- Function: carries 1.5 A, at 15 milliohms or less, from a wafer's gold pad to a plated hole of 0.37 ± 0.05 mm. Pressed in, no solder; board 1.6 mm thick, nothing through it.
- Datum, mm: board face z = 0, back of the housing slot y = 0.
- Housing slot, open below: 0.20 deep, 1.30 wide at its top (z 4.3), widening 1.5° a side downward. Seat in its back: round-topped, 1.02 wide, 0.12 deep, top at z 2.2. Passage for the beams, in front of the slot from z 0.9 and on up to z 4.4: 1.12 wide, 0.95 deep from the slot's back. Web behind the beams: face y 0 at z 4.4, -0.05 at z 9.33, then sloping back to -0.55 at z 9.85; the ribs beside it end in teeth, top z 10.45.
- Tail plate, pushed on afterwards and held by the contacts: slot 0.60 × 0.20, z 0.1 to 0.6, flared from there to the plate's top at z 0.9.
- Wafer, from above: pad face y 0.54; ribs stop it at y 0.41. Edge ends at z 4.5 to 5.5, pad starts 0.5 higher. Wipe 2; several touching points.
- Forces: plugging 0.7 N, pressing 8.3 N. It must leave the board with the housing.
- Quantity: 3.6 million a year.

At 3.6 million a year this is a progressive-die part. Phosphor bronze strip, 0.18 mm thick, gives spring and conductivity together and fits the 0.20 mm slots.

Two tapered beams share a 1.08 mm root. Each crest has two coined domes, so four points touch. The pad bends them back 0.35 mm for an estimated 0.47 N, at 0.47 × 4.5 / (1.08 × 0.18²/6), about 360 MPa. The crests sit near z = 8.8, which leaves 2.8 mm of wipe at the shallowest seating. The tips lean back behind the ribs' faces, so an edge cannot stub them.

The tail is an eye, 0.48 mm across with 0.13 mm legs, which can close into a 0.32 mm hole and still grips at 0.42 mm. It ends at 1.3 mm, inside the board.

A half-sheared peg and two shoulders take the pressing force on 0.13 mm². Four barbs, biting 0.045 mm, hold the plate in the housing; two more on the stem hold the tail plate.

CAD program (FreeCAD, mm):

```python
"""Contact. z = 0 is the board's face; y = 0 is the middle of the strip, 0.09 in front of the slot's back."""

import math
import FreeCAD as App
import Part
from FreeCAD import Vector

PITCH = 1.8
HEIGHT = 10.45
SLOT_W, SLOT_DRAFT = 1.3, 1.5  # at its top, +-0.02; it widens downward, so that each pair of barbs bites fresh plastic
FIT = 0.02
STRIP, BEND_R = 0.18, 0.75
TAIL, EYE_W, EYE_Z, EYE_R = 1.3, 0.64, -0.45, 1.0
NOSE_W, NOSE_Z, NECK_W = 0.18, -1.03, 0.26
POINT_D, POINT_ANGLE, EDGE_R = 0.08, 20, 0.06  # coined; the point finds a hole that lies 0.12 aside
OPENING_W, OPENING_END, OPENING_Z = 0.26, 0.06, -0.97  # leaves legs of 0.13, the slimmest that the die cuts
NECK_R, OPENING_TOP = 0.12, 0.1  # the opening runs on past the rounded neck, so that the legs bend there without cracking
STEM_W, STEM_Z, STEM_BARB_Z = 0.56, 0.2, 0.35  # the barb holds the tail plate
PLATE_Z, PLATE_TOP = 0.95, 4.3
BARB_ZS, BARB_RAMP, BITE = (2.3, 3.9), 0.3, 0.045  # the four barbs hold 6 N, enough to draw the tail out of its hole
PEG_D, PEG_H, PEG_Z = 1.0, 0.1, 1.7
ROOT_W, BEAM_W, SLIT_W = 1.08, 0.33, 0.2  # both beams together at their root; one at its crest
BEAM_ROOT, FORK, TAPER_TOP = 4.5, 5.7, 8.4
BEAM_LEAN, CREST_ZS = 9.35, (9.0, 9.15)  # the die must hold the crests to +-0.04
DOME_R = 0.25  # two domes on each crest make four contact points, which bear with 700 MPa
TIP_REACH = 0.13  # 0.11 behind the ribs' faces, where no wafer can stub the tips
TIP_Z = 9.85  # clear of the thick web, so that a tip just shows between the teeth
GUIDE_W = 0.6  # passes the eye, and must hold +-0.02 for the stem's barb to bite
CORNER = STRIP / 2
TIPS_W = 2 * BEAM_W + SLIT_W
BEAMS = dict(zip((-(BEAM_W + SLIT_W) / 2, (BEAM_W + SLIT_W) / 2), CREST_ZS))


def both_sides(half):
    """An outline from its right half."""
    return half + [(-x, *rest) for x, *rest in reversed(half) if x]


def slot_side(z):
    """Half the width of a contact's slot at that height."""
    return SLOT_W / 2 + (PLATE_TOP - z) * math.tan(math.radians(SLOT_DRAFT))


def plate_corner(z, proud=-FIT / 2):
    """A point of the plate's edge, which runs beside the end of its slot."""
    return slot_side(z) + proud, z, 0


TAIL_SIDE = [(NOSE_W / 2, NOSE_Z, EYE_R / 4), (EYE_W / 2, EYE_Z, EYE_R), (NECK_W / 2, 0, NECK_R), (STEM_W / 2, STEM_Z, 0)]
STEM_SIDE = [(GUIDE_W / 2 + BITE, STEM_BARB_Z, 0), (STEM_W / 2, STEM_BARB_Z, 0), (STEM_W / 2, PLATE_Z, CORNER), plate_corner(PLATE_Z)]
PLATE_SIDE = [*[corner for z in BARB_ZS for corner in (plate_corner(z), plate_corner(z, BITE), plate_corner(z + BARB_RAMP))],
              plate_corner(PLATE_TOP), (ROOT_W / 2, PLATE_TOP, 0)]
OPENING = both_sides([(OPENING_END / 2, OPENING_Z, OPENING_END / 2), (OPENING_W / 2, EYE_Z, EYE_R), (OPENING_END / 2, OPENING_TOP, OPENING_END / 2)])


def rounded(corners):
    """The edges of a closed line through (point, radius) corners."""
    bends = []
    for before, corner, after in zip(corners[-1:] + corners[:-1], corners, corners[1:] + corners[:1]):
        point, radius = corner
        back, onward = [(end[0] - point).normalize() for end in (before, after)]
        half_angle = back.getAngle(onward) / 2
        setback = radius / math.tan(half_angle)
        middle = None
        if radius:
            middle = point + (back + onward).normalize() * (radius / math.sin(half_angle) - radius)
        bends.append((point + back * setback, middle, point + onward * setback))
    edges = []
    for (start, middle, end), following in zip(bends, bends[1:] + bends[:1]):
        if middle is not None:
            edges.append(Part.Arc(start, middle, end).toShape())
        edges.append(Part.LineSegment(end, following[0]).toShape())
    return edges


def blank(corners, thickness):
    """A flat piece from (x, z, radius) corners, centred on the strip."""
    edges = rounded([(Vector(x, thickness / 2, z), radius) for x, z, radius in corners])
    return Part.Face(Part.Wire(edges)).extrude(Vector(0, -thickness, 0))


def beam_line(x, crest_z):
    """The edges of a beam's centre line in (y, z), from the plate to its tip."""
    reach = (crest_z - BEAM_ROOT) * math.tan(math.radians(BEAM_LEAN))
    radius = BEND_R + STRIP / 2
    corners = [(0, PLATE_TOP, 0), (0, BEAM_ROOT, radius), (reach, crest_z, radius), (TIP_REACH, TIP_Z, 0)]
    return rounded([(Vector(x, y, z), r) for y, z, r in corners])[:-1]


def across(edge):
    """The placement at the start of an edge, with z along it."""
    start = edge.FirstParameter
    return App.Placement(edge.valueAt(start), App.Rotation(Vector(0, 0, 1), edge.tangentAt(start)))


def beams():
    """Two beams on one root, whose crests meet the wafer one after the other."""
    strips = []
    for x, crest_z in BEAMS.items():
        side = math.copysign(ROOT_W, x)
        section = Part.makePolygon([
            Vector(min(0, side), -STRIP / 2, PLATE_TOP),
            Vector(max(0, side), -STRIP / 2, PLATE_TOP),
            Vector(max(0, side), STRIP / 2, PLATE_TOP),
            Vector(min(0, side), STRIP / 2, PLATE_TOP),
            Vector(min(0, side), -STRIP / 2, PLATE_TOP),
        ])
        strips.append(Part.Wire(beam_line(x, crest_z)[:3]).makePipeShell([section], True, False))
    pair = strips[0].fuse(strips[1]).removeSplitter()

    outline = blank(
        both_sides([(ROOT_W / 2, PLATE_TOP, 0), (ROOT_W / 2, BEAM_ROOT, 0), (TIPS_W / 2, TAPER_TOP, 0), (TIPS_W / 2, HEIGHT, 0)]),
        2 * PITCH,
    )
    left, right = Vector(-SLIT_W / 2, -PITCH, FORK), Vector(SLIT_W / 2, -PITCH, FORK)
    slit_end = Part.Arc(left, Vector(0, -PITCH, FORK - SLIT_W / 2), right).toShape()
    slit_sides = Part.makePolygon([right, Vector(SLIT_W / 2, -PITCH, HEIGHT), Vector(-SLIT_W / 2, -PITCH, HEIGHT), left])
    slit = Part.Face(Part.Wire([slit_end, *slit_sides.Edges])).extrude(Vector(0, 2 * PITCH, 0))
    pair = pair.common(outline).cut(slit)

    # Each crest is coined to two domes, and its cut edges lie back from the pad
    dome_foot = STRIP / 2 - DOME_R + math.sqrt(DOME_R**2 - (BEAM_W / 4) ** 2)
    left, valley, right = [Vector(x, dome_foot, 0) for x in (-BEAM_W / 2, 0, BEAM_W / 2)]
    domes = [
        Part.Arc(left, Vector(-BEAM_W / 4, STRIP / 2, 0), valley).toShape(),
        Part.Arc(valley, Vector(BEAM_W / 4, STRIP / 2, 0), right).toShape(),
    ]
    back = Part.makePolygon([right, Vector(BEAM_W / 2, -STRIP / 2, 0), Vector(-BEAM_W / 2, -STRIP / 2, 0), left])
    section = Part.Face(Part.Wire([*domes, *back.Edges]))
    ends = []
    for x, crest_z in BEAMS.items():
        crest, tip = beam_line(x, crest_z)[3:]
        section.Placement = across(crest)
        angle = math.degrees(crest.LastParameter - crest.FirstParameter)
        ends.append(section.revolve(crest.Curve.Center, Vector(1, 0, 0), angle))
        tip_strip = Part.makeBox(BEAM_W, STRIP, tip.Length, Vector(-BEAM_W / 2, -STRIP / 2, 0))
        tip_strip.Placement = across(tip)
        ends.append(tip_strip)
    return pair.multiFuse(ends)


# Eye-of-the-needle tail, with its edges and its point coined round
contact = blank(both_sides([(NOSE_W / 2, -TAIL, 0), *TAIL_SIDE]), STRIP)
contact = contact.makeFillet(
    EDGE_R, [e for e in contact.Edges if abs(e.Vertexes[0].Z - e.Vertexes[-1].Z) > 1e-5]
)
point = Part.makeCone(
    POINT_D / 2, POINT_D / 2 + 2 * TAIL * math.tan(math.radians(POINT_ANGLE)), 2 * TAIL, Vector(0, 0, -TAIL)
)
contact = contact.common(point).cut(blank(OPENING, 2 * STRIP))

# Stem and barbed plate
contact = contact.fuse(blank(both_sides(TAIL_SIDE[-1:] + STEM_SIDE + PLATE_SIDE), STRIP))

# Peg on the plate's back, and the pit that it leaves in front
peg = Part.makeCylinder(PEG_D / 2, PEG_H, Vector(0, -STRIP / 2, PEG_Z), Vector(0, -1, 0))
pit = Part.makeCylinder(PEG_D / 2, PEG_H, Vector(0, STRIP / 2, PEG_Z), Vector(0, -1, 0))
contact = contact.fuse(peg).cut(pit).fuse(beams()).removeSplitter()

result = contact
Part.show(result)
```
